- A finger dial on the side of a motorised surveying instrument; turning it aims the telescope finely. There are two, 56.5 mm apart.
- Datum: the flat pad on the instrument's side cover, from which the encoder's shaft sticks out.
- Shaft: 6 mm, with a flat that leaves 4.5 mm; the flat runs from 3.5 to 8.8 mm above the pad.
- The encoder's bush, 9 mm across, reaches 3.2 mm; its nut is 11 mm across flats and 2 mm high.
- The pad is round, 38.2 mm across where the cover rises beside it; the dial must stay inside that.
- Turns endlessly with light drag, 64 pulses a turn; used with wet gloves.
- Sun, rain, -20 to +50 °C.
- It must come off, so that the encoder can be changed.
- 6,000 a year.

Small steps by fingertip want a large dial: 37 mm, which leaves 0.6 mm to the cover beside the pad. One of 64 pulses is then 1.8 mm at the rim. Twenty-four ribs run up the rim and over the crown, so a wet glove grips from the side or the front.

ASA stands sunlight, and 6,000 a year pays for a mould. The dial is a hollow cap with a rim about 2 mm thick; a solid one would sink as it cools. It begins 0.5 mm above the pad. The hub starts at 4 mm, clear of the encoder's bush and nut.

The hub's bore has a flat to match the shaft, with 0.1 mm of play. An M2.5 set screw presses on that flat through a boss that gives it about 6 mm of thread. Its hole is drilled and tapped from the rim after moulding, between two ribs, so the mould needs no slide and the dial can be taken off from outside.

CAD program (CadQuery, mm):

```python
"""Jog dial."""

import math
import cadquery as cq

DIAL_D = 37


def slope(angle):
    return math.tan(math.radians(angle))


def oblong(length, width, radius=0):
    sketch = cq.Sketch().rect(length, width)
    return sketch.vertices().fillet(radius).reset() if radius else sketch


def drafted(at, length, width, depth, draft, radius=0):
    """An extrusion from the point that narrows by the draft angle; a negative depth goes down."""
    by = abs(depth) * slope(draft)
    start = oblong(length, width, radius)
    end = oblong(length - 2 * by, width - 2 * by, max(radius - by, 0.3) if radius else 0)
    return (
        cq.Workplane("XY", origin=at)
        .placeSketch(start, end.moved(cq.Location(cq.Vector(0, 0, depth))))
        .loft(ruled=True)
    )


def profile(points):
    """Half a section through the z axis, from (radius, z) or (radius, z, rounding) corners."""
    corners = [p[:2] for p in points]
    sketch = cq.Sketch().polygon([*corners, corners[0]])
    for p in points:
        if len(p) > 2:
            corner = cq.selectors.NearestToPointSelector((p[0], p[1], 0))
            sketch = sketch.vertices(corner).fillet(p[2]).reset()
    return sketch


def d_bore(d, flat, z0, z1):
    """Room for a shaft with a flat."""
    room = cq.Workplane("XY", origin=(0, 0, z0)).circle(d / 2).extrude(z1 - z0)
    side = cq.Workplane("XY", origin=(-d, -d, z0)).box(flat + d / 2, 2 * d, z1 - z0, centered=False)
    return room.intersect(side)


def jog_dial_blank():
    r = DIAL_D / 2
    section = profile([(0, 10.8), (r - 6.5, 10.4), (r - 6, 9.9), (r - 0.8, 10.1, 1.6), (r - 0.5, 0.5), (r - 2.6, 0.5), (r - 3, 7.8, 0.8), (5.2, 8.4, 0.6), (5, 4), (0, 4)])
    dial = cq.Workplane("XZ").placeSketch(section).revolve(360, (0, 0, 0), (0, 1, 0))
    dial = dial.union(drafted((5.75, 0, 9), 4.5, 5, -5.2, 1))  # boss of the set screw
    dial = dial.cut(d_bore(6.1, 4.6, 3, 8.8))

    rib = drafted((r - 1, 0, 0.5), 2, 1.3, 9.3, 1, 0.4)
    crown = drafted((r - 2.7, 0, 9), 4.6, 1.1, 1.7, 3, 0.4)
    for angle in (15 * k + 7.5 for k in range(24)):  # ribs on the rim, which run over the crown
        dial = dial.union(rib.rotate((0, 0, 0), (0, 0, 1), angle))
        dial = dial.union(crown.rotate((0, 0, 0), (0, 0, 1), angle))
    return dial


blank = jog_dial_blank()

# M2.5 set screw, from the rim into the bore
dial_screw = cq.Workplane("YZ", origin=(DIAL_D / 2 + 1, 0, 6.3)).circle(2.5 / 2).extrude(-(17 + 1))

result = blank.cut(dial_screw)
```
